In a prosthetic hand one shaft has to turn another that crosses it at 83°, 2.44 times as fast, to swing the thumb. You design the larger gear.

Its mate is a pinion of 9 teeth: normal module 0.5, pressure angle 25°, right-hand helix of 45°, pitch radius 3.18 mm. The axes pass each other at 10.16 mm. Your shaft is 5 mm thick with two flats 4 mm apart. On it, 11.25 mm is free between a bearing's inner ring and an E-clip. The pinion's axis crosses 9.4 mm from the bearing's end of that space, and the gear should also keep shaft and bearing in place. At the middle of the face, one tooth must point parallel to the flats, with a gap over the middle of each flat, because this times the thumb's swing.

The shaft turns at about 26 rpm, in grease. If the thumb is blocked, the motor stalls with 0.66 N m on this gear; that should be rare, but the teeth must survive it. 150 pieces a year.

The ratio gives 22 teeth, and the crossing angle leaves 83 - 45 = 38° for this helix, also right-handed. The pitch radius is then 0.5 x 22 / (2 cos 38°) = 6.98 mm, which with the pinion's 3.18 makes up the centre distance.

Crossed gears touch at a point and slide, so hardness matters more than width. At stall the force round the pitch circle is 0.66 / 0.00698 = 95 N. Square to the tooth's flank that makes 95 / (cos 25° x cos 38°) = 133 N, and it all passes through that point. I use 16MnCr5, hobbed and then case-hardened to 60 HRC. The case is only 0.15 mm deep: a tooth is 0.79 mm thick at the pitch circle, so a soft, tough core remains. A 3 mm face is enough, because a wider one wouldn't share the load.

The 6.6 mm hub is 11.15 mm long and reaches from bearing to clip with 0.1 mm of play, so no spacer is needed. Most of it lies on the bearing's side, which puts the teeth opposite the pinion. Two flats in the bore carry the torque.

CAD program (CadQuery, mm):

```python
"""Screw gear. Its hub reaches from the shaft's E-clip to the case's bearing. Z = 0 is the middle of the teeth, where the pinion's axis crosses; the bearing lies toward +Z."""

import math
import cadquery as cq

KNUCKLE_Y, FAN = 4, 5
RING_FAN = 3
INDEX_X, INDEX_Z = -31, 110.5
SWING_X, SWING_Y = -13, 14.7
STRONG_D = 5
FLAT_DEPTH = 0.5
WHEEL_FLANGE_W, CRANK_FLANGE_W = 0.8, 1
STRONG_HUB_D = 6.6
LEAD_IN = 0.3
END_PLAY = 0.1
CLIP_END = 1.65
WORM_MODULE = 0.6
WORM_D = 7
WHEEL_TEETH = {"index": 32, "fingers": 24}  # the fingers have a spur stage after theirs
WORM_ANGLE = math.degrees(math.asin(WORM_MODULE / WORM_D))
WORM_LEAD = math.pi * WORM_MODULE / math.cos(math.radians(WORM_ANGLE))
WORM_OFFSET = {drive: (WORM_D + teeth * WORM_LEAD / math.pi) / 2 for drive, teeth in WHEEL_TEETH.items()}
BACKLASH = 0.03
CASE_HALF = 6.2
CASE_FACE = {drive: CASE_HALF - offset for drive, offset in WORM_OFFSET.items()}  # Y of the face that lies on the plate, from the wheel's axis
CRANK_DROP = 45
INDEX_CASE_X = 13.2
OUTER_CHEEK = (-5.8, -2.8)
SCREW_MODULE, SCREW_TEETH, SCREW_W, SCREW_PRESSURE, SCREW_GEAR_HELIX = 0.5, (22, 9), 3, 25, 38
GENEVA_CENTRES = 17
CRANK_SHAFT_LENGTH = 41.6


def sin(degrees):
    return math.sin(math.radians(degrees))


def cos(degrees):
    return math.cos(math.radians(degrees))


def polar(r, degrees):
    return r * cos(degrees), r * sin(degrees)


CRANK_Y = CASE_FACE["fingers"] - CASE_FACE["index"]  # both cases lie on the back of the plate
INDEX_FAN = RING_FAN - 2 * FAN
CRANK = cq.Location((INDEX_X, KNUCKLE_Y, INDEX_Z), (0, INDEX_FAN, 0)) * cq.Location((0, CRANK_Y, -CRANK_DROP))
CRANK_POSITION = CRANK.toTuple()[0]
SCREW_HELIX = (SCREW_GEAR_HELIX, 90 + INDEX_FAN - SCREW_GEAR_HELIX)  # the pinion has the larger share, which makes it thicker
SCREW_R = [SCREW_MODULE * teeth / 2 / cos(helix) for teeth, helix in zip(SCREW_TEETH, SCREW_HELIX)]
DRIVER_Y = CRANK_POSITION[1] + sum(SCREW_R)
GENEVA_LINE = math.degrees(math.asin((DRIVER_Y - SWING_Y) / GENEVA_CENTRES))
DRIVER_X = SWING_X + GENEVA_CENTRES * cos(GENEVA_LINE)
SCREW_GEAR_X = (DRIVER_X - CRANK_POSITION[0]) / cos(INDEX_FAN)


def involute_teeth(module, teeth, helix, pressure):
    """Square to the axis: the pitch radius, and half a tooth's angle at any radius."""
    pitch_r, slope = module * teeth / 2 / cos(helix), sin(pressure) / cos(pressure) / cos(helix)
    base_r = pitch_r / math.hypot(1, slope)

    def involute(r):
        a = math.acos(min(base_r / r, 1))
        return math.tan(a) - a

    return pitch_r, lambda r: math.degrees(math.pi / 2 / teeth - BACKLASH / 2 / pitch_r + involute(pitch_r) - involute(r))


def gear_rim(module, teeth, width, helix, phase, pressure):
    """A gear's teeth, centred on Z = 0; a positive helix is right-handed."""
    twist = math.degrees(2 * width * sin(helix) / (module * teeth))
    pitch_r, half = involute_teeth(module, teeth, helix, pressure)
    tip_r, root_r = pitch_r + module, pitch_r - 1.25 * module
    start, step = phase - twist / 2, 360 / teeth
    outline = cq.Workplane("XY").workplane(offset=-width / 2).moveTo(*polar(root_r, start - half(root_r)))
    for k in range(teeth):
        mid = start + k * step
        outline = (
            outline
            .threePointArc(polar(pitch_r, mid - half(pitch_r)), polar(tip_r, mid - half(tip_r)))
            .threePointArc(polar(tip_r, mid), polar(tip_r, mid + half(tip_r)))
            .threePointArc(polar(pitch_r, mid + half(pitch_r)), polar(root_r, mid + half(root_r)))
            .threePointArc(polar(root_r, mid + step / 2), polar(root_r, mid + step - half(root_r)))
        )
    return outline.close().twistExtrude(width, twist)


def keyed_gear(rim, d, low, high):
    """Teeth on a hub that reaches from low to high, for a shaft of d with two flats."""
    end = cq.Workplane("XY").workplane(offset=low)
    hub = end.circle(STRONG_HUB_D / 2).extrude(high - low)
    section = cq.Sketch().circle(d / 2).rect(d - 2 * FLAT_DEPTH, 2 * d, mode="i")
    bore = end.placeSketch(section).extrude(high - low)
    key_pilot = d - 2 * FLAT_DEPTH - 0.1
    gear = rim.union(hub).cut(bore)
    for side in (">Z", "<Z"):
        gear = gear.faces(side).workplane(origin=(0, 0, 0)).cskHole(key_pilot, d + 2 * LEAD_IN, 90)
    return gear


CRANK_SHAFT_X = OUTER_CHEEK[0] - CRANK_FLANGE_W - END_PLAY / 2 - CLIP_END
SCREW_HUB = (
    STRONG_D,
    SCREW_GEAR_X - CRANK_SHAFT_X - CRANK_SHAFT_LENGTH + CLIP_END + END_PLAY / 2,
    SCREW_GEAR_X - INDEX_CASE_X - CASE_HALF - WHEEL_FLANGE_W - END_PLAY / 2,
)

result = keyed_gear(gear_rim(SCREW_MODULE, SCREW_TEETH[0], SCREW_W, SCREW_HELIX[0], 90, SCREW_PRESSURE), *SCREW_HUB)
```
